- Covers the middle of a linear module's carriage and lays a fixed steel dust strip down again as it travels.
- Datum: carriage centre, y along the travel, h from the module's base; mm.
- Tool pads: x 17 to 25 on both sides, y ±22, top h 54. Nothing may stand higher.
- Fixing: ledges at h 48.5, M2.5 threads at x ±14.3, y 0.
- Strip: 23 wide, top h 49.95 at the centre, falling at 16° to lie flat at h 42.15, where magnets under both its edges hold it. It must be kept below about h 42.8 at y ±32.
- Module's top: h 42. Sensors stand from x 25.8 outward on one side.
- Room along: y ±44.
- Up to 250 mm/s, dry dust, no lubricant. Yearly need: 1,500.

The strip rubs on this part, so it is acetal, injection moulded with a 1.5 mm wall and 2° of draft, or 1° at the cut-outs, ribs and bosses.

It is 73 mm long and 50.6 mm wide, which clears the sensors by 0.5 mm. Cut-outs pass the pads with 0.25 mm of play. The rim lies at h 44, and the arched top, of 88 mm radius, ends below the pads at about h 53.5.

Under each end is a shoe 27 mm wide with a round bead 0.9 mm thick across the strip. The beads reach down to h 42.75 at y ±32.1 and so press the rising strip back toward its bed. They are rounded so that no edge scrapes it.

Two bosses stand on the ledges, 0.4 mm outside the strip's edges. The screw seats are at h 52, so a 1.4 mm button head ends at h 53.4, under the tool plate.

The part in FreeCAD (millimetres):

```python
"""Carriage cover. Its z counts from the rim, which lies at h 44; x and y count from the carriage's centre."""

import math

import FreeCAD as App
import Part
from FreeCAD import Vector

CAR_W = 50
CAR_L = 44
PAD_W = 8
LEDGE_H = 48.5
HOOD_W, HOOD_L, HOOD_CORNER, HOOD_RIM, HOOD_RISE, HOOD_ARCH, HOOD_EDGE = 50.6, 73, 10, 44, 9.4, 88, 1
HOOD_WALL, HOOD_DRAFT, HOOD_PLAY = 1.5, 2, 0.25
RIB_W, RIB_TOP = 6, 9.5
SHOE_W, SHOE_L, SHOE_DROP, SHOE_RIB = 27, 5, 0.5, 1.2
BEAD_W, BEAD_DROP = 0.9, 1.25  # a round bead under each shoe lays the strip on its magnets
HOOD_SCREW_X, HOOD_SEAT, HOOD_SEAT_D = 14.3, 8, 5.4
STRIP_W = 23
CLEAR = {2.5: 2.9, 3: 3.4, 4: 4.5}
X, Z = Vector(1, 0, 0), Vector(0, 0, 1)


def both(v):
    return (-v, v)


HOOD_X, HOOD_Y = CAR_W / 2 - PAD_W - HOOD_PLAY, CAR_L / 2 + HOOD_PLAY  # the cut-outs for the pads


def rectangle(width, length, corner, z):
    """A rectangular wire about the z axis, its corners rounded if corner is not 0."""
    x, y = width / 2 - corner, length / 2 - corner
    centres = [Vector(x, y, z), Vector(-x, y, z), Vector(-x, -y, z), Vector(x, -y, z)]
    if not corner:
        return Part.makePolygon(centres + centres[:1])
    arcs = [Part.makeCircle(corner, c, Z, 90 * i, 90 * i + 90) for i, c in enumerate(centres)]
    edges = []
    for arc, following in zip(arcs, arcs[1:] + arcs[:1]):
        edges.append(arc)
        edges.append(Part.LineSegment(arc.Vertexes[-1].Point, following.Vertexes[0].Point).toShape())
    return Part.Wire(edges)


def drafted_block(width, length, corner, height, taper):
    """A block on the XY plane whose sides lean in by taper degrees."""
    lean = height * math.tan(math.radians(taper))
    top = rectangle(width - 2 * lean, length - 2 * lean, corner - lean if corner else 0, height)
    return Part.makeLoft([rectangle(width, length, corner, 0), top], True, True)


def pair(shape, x, z=0):
    return [shape.translated(Vector(v, 0, z)) for v in both(x)]


def hood_form(inset):
    """The carriage cover as a solid, or with its wall as inset the room under it."""
    form = drafted_block(HOOD_W - 2 * inset, HOOD_L - 2 * inset, HOOD_CORNER - inset, HOOD_RISE + 1, HOOD_DRAFT)
    # turned so that the seam of the arch lies at the bottom
    arch = Part.makeCylinder(HOOD_ARCH - inset, 2 * HOOD_W, Vector(0, 0, -HOOD_W))
    arch = arch.rotated(Vector(0, 0, 0), Vector(0, 1, 0), 90)
    form = form.common(arch.translated(Vector(0, 0, HOOD_RISE - HOOD_ARCH)))
    if not inset:
        top = max(form.Faces, key=lambda f: f.CenterOfMass.z)
        form = form.makeFillet(HOOD_EDGE, top.Edges)
    rib = drafted_block(RIB_W - 2 * inset + 0.3, 2 * (HOOD_Y - inset) + 0.3, 0, RIB_TOP - inset, 1)
    form = form.multiFuse(pair(rib, HOOD_X - RIB_W / 2)).removeSplitter()
    pad = drafted_block(HOOD_W, 2 * HOOD_Y, 0, RIB_TOP + 1, -1)
    for cutter in pair(pad, HOOD_X + HOOD_W / 2):
        form = form.cut(cutter)
    return form


def shoe_outline(grow, z):
    x, y0, y1 = SHOE_W / 2 + grow, HOOD_L / 2 - SHOE_L - grow, HOOD_L / 2 + grow
    # cored out to a bar with two cheeks
    xi, yi, r = SHOE_W / 2 - SHOE_RIB - grow, HOOD_L / 2 - SHOE_L + SHOE_RIB + grow, 0.6 - grow
    points = [(xi, yi + r), (xi, y1), (x, y1), (x, y0), (-x, y0), (-x, y1), (-xi, y1), (-xi, yi + r)]
    edges = Part.makePolygon([Vector(px, py, z) for px, py in points]).Edges
    edges.append(Part.makeCircle(r, Vector(r - xi, yi + r, z), Z, 180, 270))
    edges.append(Part.LineSegment(Vector(r - xi, yi, z), Vector(xi - r, yi, z)).toShape())
    edges.append(Part.makeCircle(r, Vector(xi - r, yi + r, z), Z, 270, 360))
    return Part.Wire(edges)


def shoes(height, taper):
    grow = -abs(height) * math.tan(math.radians(taper))
    shoe = Part.makeLoft([shoe_outline(0, 0), shoe_outline(grow, height)], True, True)
    return [shoe, shoe.rotated(Vector(0, 0, 0), Z, 180)]


def hood_room():
    room = hood_form(HOOD_WALL)
    for shoe in shoes(HOOD_RISE / 2, -1):
        room = room.cut(shoe)
    for rise, width in ((LEDGE_H - HOOD_RIM, 2 * HOOD_SCREW_X - STRIP_W - 0.8), (HOOD_SEAT - HOOD_WALL, HOOD_SEAT_D + 2 * HOOD_WALL)):
        boss = drafted_block(width, HOOD_SEAT_D + 2 * HOOD_WALL, 1, RIB_TOP, -1)  # screw bosses
        for cutter in pair(boss, HOOD_SCREW_X, rise):
            room = room.cut(cutter)
    return room


cover = hood_form(0).cut(hood_room())
cover = cover.multiFuse(shoes(-SHOE_DROP, 10))  # the shoes that lay the strip down

beads = []
for y in both(HOOD_L / 2 - SHOE_L + SHOE_RIB / 2):
    r, x = BEAD_W / 2, -STRIP_W / 2
    left, right = Vector(x, y - r, r - BEAD_DROP), Vector(x, y + r, r - BEAD_DROP)
    arc = Part.Arc(left, Vector(x, y, -BEAD_DROP), right).toShape()
    sides = Part.makePolygon([right, Vector(x, y + r, BEAD_DROP), Vector(x, y - r, BEAD_DROP), left])
    beads.append(Part.Face(Part.Wire([arc] + sides.Edges)).extrude(X * STRIP_W))
cover = cover.multiFuse(beads).removeSplitter()

for x in both(HOOD_SCREW_X):
    cover = cover.cut(Part.makeCone(HOOD_SEAT_D / 2, HOOD_SEAT_D / 2 + 0.1, 2, Vector(x, 0, HOOD_SEAT)))
    cover = cover.cut(Part.makeCylinder(CLEAR[2.5] / 2, 2 * RIB_TOP, Vector(x, 0, -RIB_TOP / 2)))

result = cover
Part.show(result)
```
